We need the top frame of a watertight cable box, to which its lid is screwed. The box is an open stainless tub, 600 mm wide and 179 mm deep outside. Its front and side walls are 2.5 mm thick, its back is 4 mm, and all their top edges are level. The two front corners have a 5 mm outside radius.

The lid and its seal, 4.1 mm together, come down on your top face with fourteen M5 x 10 screws. Measured from the front face, two rows lie at 16 and 163 mm, each with six screws 113.6 mm apart and centred on the width. One more screw lies at each end, 284 mm from the middle and 89.5 mm from the front.

A fitter must get both hands in, so leave an opening of at least 110 x 480 mm. The box has to pass IP67 among coolant. 1,500 a year.

A flat ring does the whole job: it carries the seal, holds the threads and stiffens the tub's mouth. It is laser-cut from stainless 304, like the tub, and welded to it all round, so there is no second joint to seal.

The thickness comes from the thread. M5 has a pitch of 0.8 mm, so 4 mm holds five turns, where the wall's 2.5 mm would hold three. The holes are tapped right through and open into the box, so the screws need sealing compound.

The outside follows the tub, 600 x 179 mm. The ring is 28 mm wide. With the screws 16 mm from the edge, 12 mm remains between their centres and the opening, enough for the seal to close inside them. That leaves a mouth of 544 x 123 mm, with 8 mm corner radii.

CAD program (build123d, mm):

```python
"""Box rim. X runs from front to back, with the tub's front face at X = 400; Y = 0 is the middle of its width; the ring's top face lies at Z = 198."""

import math
from typing import NamedTuple
from build123d import *

X, Y, Z = Vector(1, 0, 0), Vector(0, 1, 0), Vector(0, 0, 1)
ORIGIN = Vector(0, 0, 0)
STOCK = 3  # on every machined face of a casting
LEAD = 1  # lead-in chamfer
PITCH = {3: 0.5, 4: 0.7, 5: 0.8, 6: 1, 8: 1.25, 10: 1.5, 12: 1.75, 16: 2, 24: 3, 25: 1.5, 13.157: 1.337, 20.955: 1.814}
TAP_DRILL = {3: 2.5, 4: 3.3, 5: 4.2, 6: 5, 8: 6.8, 10: 8.5, 12: 10.2, 16: 14, 24: 21, 25: 23.5, 13.157: 11.8, 20.955: 19}
CLEARANCE = {3: 3.4, 4: 4.5, 5: 5.5, 6: 6.6, 8: 9, 10: 11, 12: 13.5, 16: 17.5}
DRILL_POINT = 118


class Seat(NamedTuple):
    """Round milled faces: a ring or disc, from `above` over each point to `depth` under it."""
    name: str
    at: list
    out: Vector
    d: float
    depth: float = 0
    inner: float = 0
    above: float = STOCK + 1
    fit: str = ""  # "bore" or "spigot": finished to size, with a lead-in; "sized": the same without one; "groove": in a bore's wall


class Flat(NamedTuple):
    """An oblong milled face, with the cutter's radius in its corners."""
    name: str
    at: Vector
    out: Vector
    along: Vector
    length: float
    width: float
    cutter: float = 63
    above: float = STOCK + 1
    band: float = 0  # how far the face reaches in from its edge, if the middle is open


class Holes(NamedTuple):
    """Drilled, tapped or reamed holes; `depth` is that of the full size."""
    name: str
    at: list
    out: Vector
    d: float
    depth: float
    kind: str = "drill"
    through: bool = False

    @property
    def drill(self):
        return {"drill": self.d, "tap": TAP_DRILL.get(self.d), "ream": round(self.d - 0.3, 1)}[self.kind]

    @property
    def drilled(self):
        return self.depth + (0 if self.through else {"drill": 0, "tap": math.ceil(2.5 * PITCH.get(self.d, 0)), "ream": 2}[self.kind])


class Screws(NamedTuple):
    """A screwed joint: points on the joint face, the side of the heads, thread, length and clamped thickness."""
    at: list
    out: Vector
    d: int
    length: int
    grip: float

    @property
    def heads(self):
        return [p + self.out * self.grip for p in self.at]

    def tapped(self, name, through=0):
        depth = through or math.ceil(self.length - self.grip + 2 * PITCH[self.d])
        return Holes(name, self.at, self.out, self.d, depth, "tap", bool(through))

    def clear(self, name):
        return Holes(name, self.at, -self.out, CLEARANCE[self.d], self.grip + STOCK, through=True)

    def spot_faces(self, name, above, d=0):
        return Seat(name, self.heads, self.out, d or 2 * self.d, above=above)


def facing(at, out, x=None):
    """The plane through a point that looks along `out`."""
    return Plane(at, x_dir=x or (Y if abs(out.X) > 0.9 else (X - out * out.X).normalized()), z_dir=out)


def on_plane(axis, level, points):
    """Points of an outline, set at a level along "X", "Y" or "Z"."""
    return [Vector({"X": (level, u, v), "Y": (u, level, v), "Z": (u, v, level)}[axis]) for u, v in points]


def outline(corners, inset=0):
    """A polygon of anticlockwise corners (u, v) or (u, v, radius), with its sides moved in by `inset`."""
    points, bends = [Vector(*c[:2]) for c in corners], []
    for before, here, after, corner in zip(points[-1:] + points, points, points[1:] + points[:1], corners):
        a, b = (before - here).normalized(), (after - here).normalized()
        half, convex = math.radians(a.get_angle(b)) / 2, math.copysign(1, b.cross(a).Z)
        inward = (a + b).normalized()
        here = here + inward * (convex * inset / math.sin(half))
        r = max(corner[2] - convex * inset, 3 if inset else 0) if len(corner) > 2 else 0
        bends.append((here + a * (r / math.tan(half)), here + inward * (r / math.sin(half) - r), here + b * (r / math.tan(half)), r))
    edges = []
    for (start, mid, end, r), following in zip(bends, bends[1:] + bends[:1]):
        edges += [Edge.make_three_point_arc(start, mid, end)] if r else []
        edges += [Edge.make_line(end, following[0])] if (end - following[0]).length > 1e-6 else []
    return Face(Wire(edges))


def oblong(u0, u1, v0, v1, r=0):
    return [(u, v, r) if r else (u, v) for u, v in ((u0, v0), (u1, v0), (u1, v1), (u0, v1))]


def laid(face, axis, level):
    """An outline in (y, z), (x, z) or (x, y), set at a level along its axis."""
    return {"X": Plane.YZ.offset(level), "Y": Plane.XZ.offset(-level), "Z": Plane.XY.offset(level)}[axis].location * face


def pad(face, axis, start, end, draft=0, edge=0, mode=Mode.ADD):
    """Extrudes an outline from one level to another, with draft and a rounded far edge."""
    way = {"X": X, "Y": Y, "Z": Z}[axis] * (end - start)
    base = laid(face, axis, start)
    base = base if base.normal_at().dot(way) > 0 else -base
    block = Solid.extrude_taper(base, way, draft) if draft else Solid.extrude(base, way)
    if edge:
        block = block.fillet(edge, block.faces().sort_by(Axis(ORIGIN, way))[-1].edges())
    return add(block, mode=mode)


def revolved(profile, at=ORIGIN, out=Z):
    """A solid of revolution from a profile of (radius, height) or (radius, height, corner radius)."""
    return Solid.revolve(laid(outline(profile), "Y", 0), 360, Axis.Z).moved(facing(at, out).location)


def rod_of(d, start, end, bore=0):
    return oblong(bore / 2, d / 2, min(start, end), max(start, end))


def cutters(cut):
    """The solids that one machining feature takes away."""
    if isinstance(cut, Flat):
        face = outline(oblong(-cut.length / 2, cut.length / 2, -cut.width / 2, cut.width / 2, cut.cutter / 2))
        return [Solid.extrude(facing(cut.at, cut.out, cut.along).location * face, cut.out * cut.above)]
    r = cut.d / 2
    if isinstance(cut, Seat):
        r0 = cut.inner / 2
        wall = [(r, -LEAD), (r + LEAD, 0), (r + LEAD, cut.above)] if cut.fit == "bore" else [(r, cut.above)]
        core = [(r0 - LEAD, cut.above), (r0 - LEAD, 0), (r0, -LEAD)] if cut.fit == "spigot" else [(r0, cut.above)]
        profile = [(r0, -cut.depth), (r, -cut.depth), *wall, *core]
    elif cut.through:
        profile = rod_of(cut.d, -cut.depth, STOCK)
    else:
        small = cut.drill / 2
        step = [(small, -cut.depth)] if cut.kind != "drill" else []
        tip = cut.drilled + small / math.tan(math.radians(DRILL_POINT / 2))
        profile = [(0, -tip), *([(small, -cut.drilled)] if step else []), *step, (r, -cut.depth), (r, STOCK), (0, STOCK)]
    return [revolved(profile, p, cut.out) for p in cut.at]


def machine(cuts):
    """Takes the listed features out of the piece that is being built: faces first, then holes."""
    for cut in cuts:
        if not isinstance(cut, Holes):
            add(cutters(cut), mode=Mode.SUBTRACT)
    if holes := [solid for cut in cuts if isinstance(cut, Holes) for solid in cutters(cut)]:
        add(holes, mode=Mode.SUBTRACT)


NECK_END = 400
BOX_SHEET = 2.5
GASKET = 1.6


def round_rim(u0, u1, v0, v1):
    """Fourteen places round an oblong: six along each long side, and one at each end."""
    return [(u0 + (u1 - u0) * k / 5, v) for k in range(6) for v in (v0, v1)] + [(u, (v0 + v1) / 2) for u in (u0, u1)]


BOX_REAR = 575
BOX_HALF = 300
BOX_TOP = 194
BOX_FRAME, BOX_RIM = 4, 28  # thickness of back and rim, which are tapped; the rim's width
BOX_BACK, LID_FACE, BOX_MIDDLE = BOX_REAR + BOX_FRAME, BOX_TOP + BOX_FRAME, 109
BOX_PLAN = [(NECK_END, -BOX_HALF, 2 * BOX_SHEET), (BOX_BACK, -BOX_HALF), (BOX_BACK, BOX_HALF), (NECK_END, BOX_HALF, 2 * BOX_SHEET)]
BOX_MOUTH = oblong(NECK_END + BOX_RIM, BOX_BACK - BOX_RIM, BOX_RIM - BOX_HALF, BOX_HALF - BOX_RIM, 8)
PLATE_SCREWS = Screws(on_plane("X", BOX_BACK, round_rim(-275, 275, BOX_MIDDLE - 67, BOX_MIDDLE + 67)), X, 5, 10, BOX_SHEET + GASKET)
TOP_SCREWS = Screws(on_plane("Z", LID_FACE, [(x, y) for y, x in round_rim(16 - BOX_HALF, BOX_HALF - 16, NECK_END + 16, BOX_BACK - 16)]), Z, 5, 10, BOX_SHEET + GASKET)
BACK_THREADS, RIM_THREADS = (screws.tapped("screws", BOX_FRAME + 1) for screws in (PLATE_SCREWS, TOP_SCREWS))

with BuildPart() as rim:
    pad(outline(BOX_PLAN), "Z", BOX_TOP, LID_FACE)
    pad(outline(BOX_MOUTH), "Z", BOX_TOP, LID_FACE, mode=Mode.SUBTRACT)
    machine([RIM_THREADS])

result = rim.part
```
